The hand lever of a foam dart blaster swings through 66 degrees on two of these pins, one from each side. Measured outward from the middle plane, the lever's forked arm lies from 3.3 to 7.5 mm with a 6.0 mm hole, and the receiver's cheek from 8 to 19 mm with a 6.1 mm hole that opens to 9.4 mm over its last 2 mm. A cover plate lies flat on the cheek's outer face. Between the arms a 4.8 mm rod slides across the pivot's axis, so nothing may reach into the fork. A hard pull on the lever loads each pin with about 125 N; both lever and cheek are plastic. With two in each blaster, 400 are needed a year.

A rod crosses the pivot's axis, so one pin through both arms is impossible, and each side gets a stub. It is 5.9 mm in diameter, which turns freely in the lever's 6.0 mm hole, and 13.5 mm long under the head. Its end stops 3.5 mm from the middle plane, just short of the fork's inner face.

The 9 mm head is 2 mm thick and lies flush in the cheek, where the cover plate traps it. That saves a clip, for which there would be no room inside the fork.

I turn it from stainless steel 303. On the 3.6 mm of full diameter inside the lever's arm, 125 N is about 6 MPa on the plastic. The pin itself bends over only 2.3 mm, at about 14 MPa. Both ends have a 0.4 mm chamfer, and the inner one leads it into the lever.

The model, in FreeCAD:

```python
"""Pivot pin. z points outward from the middle plane; z = 0 is the head's underside, 17 mm out from that plane."""

import FreeCAD as App
import Part
from FreeCAD import Vector

PIN_D = 5.9
PIN_EDGE = 0.4
PIVOT_HEAD_D, PIVOT_HEAD_H, PIVOT_L = 9, 2, 13.5


def headed_pin(d, length, head_d, head_h):
    shank = Part.makeCylinder(d / 2, length, Vector(0, 0, -length))
    head = Part.makeCylinder(head_d / 2, head_h)
    return shank.fuse(head).removeSplitter()


pin = headed_pin(PIN_D, PIVOT_L, PIVOT_HEAD_D, PIVOT_HEAD_H)
end_edges = [e for e in pin.Edges if round(e.CenterOfMass.z, 4) in (-PIVOT_L, PIVOT_HEAD_H)]
result = pin.makeChamfer(PIN_EDGE, end_edges)
Part.show(result)
```
